A tall steel door leaf needs a cross rail near its foot that stiffens it, guides a locking rod and takes a door stay. Datum: x from the doorway's middle, y inward from the wall's face, z from the foundation.

1. The leaf's skin has its inner face at y = -1 and spans x -48 to 946. It hinges at (948, -17) and opens outward by 100°.
2. The locking rod, 20 x 4, is upright, centred at (87.3, 38.5), and slides 50.
3. The stay is a 12 mm rod. It turns about an upright axis at (648, 58) on the sill. Its other leg hangs 450 away, straight from z = 221 to 239, with an 18 mm head below.
4. The stay goes in without tools, stops the leaf at 100°, and catches it if the wind blows it back. A hand frees it.
5. Wind puts 450 N on the stay.
6. Nothing may reach beyond y = 60.

Yearly need: 360.

One angle of 2 mm DC01 does all three jobs. Its 31 mm leg lies on the skin, and its 52 mm leg stands out level at z = 238, where the stay's hanging leg is straight. It is 835 mm long.

The stay travels along a slot 12.6 mm wide at y = 32. From the geometry it stands at x = 199 with the leaf shut and at 689 with it open 100°, so the slot ends at 695 and its end is the stop. Just before that end a notch 12 mm deep, entered by a ramp, catches the stay when the leaf is blown back. A 27 mm keyhole at x = 175 passes a 26 mm head, and leaves 5.5 mm of the leg beside it. It lies 24 mm beyond the shut position, so the fitted stay never reaches it.

The brief's 18 mm head would also pass where the notch opens into the slot: a disc of up to 22.6 mm fits through there. A hand that frees the stay could lift it right out, and the wind would then have the leaf. So the stay's designer is asked for a head of 26 mm, and the keyhole is drawn to suit.

A slot of 20.6 x 4.6 guides the locking rod. At 450 N the stay bears on 12 x 2 mm with 19 MPa. Laser cutting makes this outline as easily as a plain slot.

The model, in OpenSCAD:

```openscad
// Active stay rail. x and y are as in the brief; z = 0 is the middle of the
// standing leg's thickness, 238 above the foundation.

$fn = 96;

SHEET = 2;
FRAME_T = 3;
HINGE_D = 28;
HINGE_X = 948;
LEAF_SWING = 100;
HINGE_Y = -FRAME_T - HINGE_D / 2;
LEVER_AT = [112, 1350];
CAM_PIN_R = 35;
ROD_Y = 36.5;
ROD_W = 20;
ROD_T = 4;
RAIL_ENDS = [50, 885];
STAY_D = 12;
STAY_L = 450;
STAY_PLAY = 0.6;
STAY_HEAD = [26, 4];  // the mouth of the notch would pass 22.6
STAY_AT = [HINGE_X - 300, 58];
STAY_SLOT_Y = 32;
STAY_NOTCH_L = 26;
eps = 0.1;

function polar(radius, angle, about = [0, 0]) =
    about + radius * [cos(angle), sin(angle)];

function arc(centre, r, from, to, steps = 24) =
    [for (i = [0 : steps]) polar(r, from + (to - from) * i / steps, centre)];

CAM_PIN = polar(CAM_PIN_R, 225);  // of the lower rod

// Where a stay stands in the slot of its leaf, with the leaf open so far.
function stay_x(swing) =
    let (d = STAY_AT - [HINGE_X, HINGE_Y],
         p = polar(norm(d), atan2(d[1], d[0]) - swing, [HINGE_X, HINGE_Y]))
    p[0] - sqrt(pow(STAY_L, 2) - pow(p[1] - STAY_SLOT_Y, 2));

STAY_KEYHOLE_X = round(stay_x(0)) - 2 * STAY_D;

skin = SHEET - FRAME_T;

// Sheet bent to an angle, in y and z. The inside radius is one thickness.
module folded_profile() {
    bend = [skin + 2 * SHEET, SHEET / 2 - 2 * SHEET];
    polygon(concat(
        [[skin, -30]],
        arc(bend, 2 * SHEET, 180, 90),
        [[skin + 52, SHEET / 2], [skin + 52, -SHEET / 2]],
        arc(bend, SHEET, 90, 180),
        [[skin + SHEET, -30]]
    ));
}

module rod_guide(pin) {
    translate([LEVER_AT[0] + pin[0], ROD_Y + ROD_T / 2])
        square([ROD_W + 0.6, ROD_T + 0.6], center = true);
}

// Its end stops the leaf. A leaf that is blown back pushes the stay down a ramp
// into the notch; to shut it, a hand holds the stay clear.
module stay_slot() {
    first = STAY_KEYHOLE_X;
    last = stay_x(LEAF_SWING) + STAY_D / 2;
    r = STAY_D / 2;
    near = STAY_SLOT_Y - (STAY_D + STAY_PLAY) / 2;
    far = STAY_SLOT_Y + (STAY_D + STAY_PLAY) / 2;
    ramp = last - STAY_D;
    catch = last - STAY_D - STAY_NOTCH_L;
    floor_y = near - STAY_D;
    offset(r = r) offset(delta = -r)
        polygon([
            [first, near], [catch, near], [catch, floor_y],
            [ramp - STAY_D, floor_y], [ramp, near],
            [last, near], [last, far], [first, far]
        ]);
}

difference() {
    translate([RAIL_ENDS[0], 0, 0])
        rotate([90, 0, 90])
            linear_extrude(RAIL_ENDS[1] - RAIL_ENDS[0])
                folded_profile();

    translate([0, 0, -SHEET / 2 - eps])
        linear_extrude(SHEET + 2 * eps) {
            rod_guide(CAM_PIN);
            stay_slot();
            translate([STAY_KEYHOLE_X, STAY_SLOT_Y])
                circle(d = STAY_HEAD[0] + 1);
        }
}
```
